- Floor and rear wall of a small instrument case, 24 V, that reads vacuum gauges. The case hangs from its front panel with nothing under it.
- u from the middle, y rearward from the panel's back, z up from the tray's underside.
- Front panel: M3 studs at u = -170, 0, 170, z = 13. A circuit board on the panel starts at z = 24.
- Cover: a hood with a top and two sides, 407 wide inside, 240 deep, its top's underside at z = 72.5. M3 screws come through its sides at y = 40 and 200, z = 13. Two ears, one on each side at z = 54, tie it to the front panel.
- Rear connectors with M16 threads, at (u, z) = (60, 23), (-140, 23) and (-110, 53). Angled plugs lead all cables off toward negative u. The connectors' shells must touch bare metal, for the cable screens.
- Another unit's cover lies 13 below.
- Case and cover weigh about 34 N.
- 40 needed each year.

The hood has no rear side, so the tray supplies it: a pan 407 x 240 of 1.5 sheet, with a rear wall 72.5 high that reaches the hood's top. The other three lips are 22 high.

The front lip takes the panel's studs in 3.4 holes. It ends 2 below the circuit board, so the nuts at z = 13 can be reached from behind while the hood is off. The side lips have 4.2 holes for pressed M3 nuts, because nobody can hold a loose nut once the hood is on. Screwed together, tray and hood make a box, which is stiffer than the tray alone for hanging from one end. The hood's ears hold that box to the panel 41 above the studs, so the front lip doesn't take all the leverage in its fold.

Galvanised steel stays unpainted, so the connectors' shells touch metal through their 16.3 holes. It is laser cut and folded.

One of the two left-hand connectors sits 30 higher than the other. Its cable leaves over its neighbour's plug instead of running into it.

CAD program (CadQuery, mm):

```python
"""Gauge tray. The origin is the middle of its underside, 120 behind the panel's back; y runs rearward."""

import cadquery as cq

BOTH = (-1, 1)
SHEET = 1.5
CLINCH_HOLE = 4.2
CASE_W, CASE_LIP, CASE_SCREW_Z = 410, 22, 13
LIP_STUDS = (-170, 0, 170)
CONNECTORS = {"Gauge control connector": (60, 23, "M12 5"), "Pirani connector": (-140, 23, "M12 4"),
              "Cold cathode connector": (-110, 53, "M12 4")}  # u, height and plug
RECEPTACLES = {"M12": (16, 19, 14)}
GLAND_PLAY = 0.3


def channel(plane, wide, t, lips, run):
    """Sheet on z = 0 with a lip bent up at each side, centred along its run; the inside radius is one thickness."""
    left, right = lips
    return (
        cq.Workplane(plane)
        .moveTo(-wide / 2, left)
        .lineTo(-wide / 2, 2 * t)
        .tangentArcPoint((2 * t, -2 * t))
        .lineTo(wide / 2 - 2 * t, 0)
        .tangentArcPoint((2 * t, 2 * t))
        .lineTo(wide / 2, right)
        .lineTo(wide / 2 - t, right)
        .lineTo(wide / 2 - t, 2 * t)
        .tangentArcPoint((-t, -t))
        .lineTo(-wide / 2 + 2 * t, t)
        .tangentArcPoint((-t, t))
        .lineTo(-wide / 2 + t, left)
        .close()
        .extrude(run / 2, both=True)
    )


def pan(wide, deep, t, lips):
    """Sheet on z = 0 with lips bent up at -y, +x, +y and -x; the inside radius is one thickness."""
    front, right, rear, left = lips
    return channel("YZ", deep, t, (front, rear), wide - 4 * t).union(
        channel("XZ", wide, t, (left, right), deep - 4 * t)
    )


high, deep = 74, 240

piece = pan(CASE_W - 2 * SHEET, deep, SHEET, (CASE_LIP, CASE_LIP, high - SHEET, CASE_LIP))

lip_holes = (
    cq.Workplane("XZ", origin=(0, -deep / 2, 0))
    .pushPoints([(u, CASE_SCREW_Z) for u in LIP_STUDS])
    .circle(3.4 / 2)
    .extrude(-SHEET)
)
side_holes = (
    cq.Workplane("YZ")
    .pushPoints([(s * (deep / 2 - 40), CASE_SCREW_Z) for s in BOTH])
    .circle(CLINCH_HOLE / 2)
    .extrude(CASE_W / 2, both=True)
)
piece = piece.cut(lip_holes).cut(side_holes)

for u, z, plug in CONNECTORS.values():
    thread = RECEPTACLES[plug.split()[0]][0]
    piece = piece.cut(
        cq.Workplane("XZ", origin=(u, deep / 2, z)).circle((thread + GLAND_PLAY) / 2).extrude(SHEET)
    )

result = piece
```
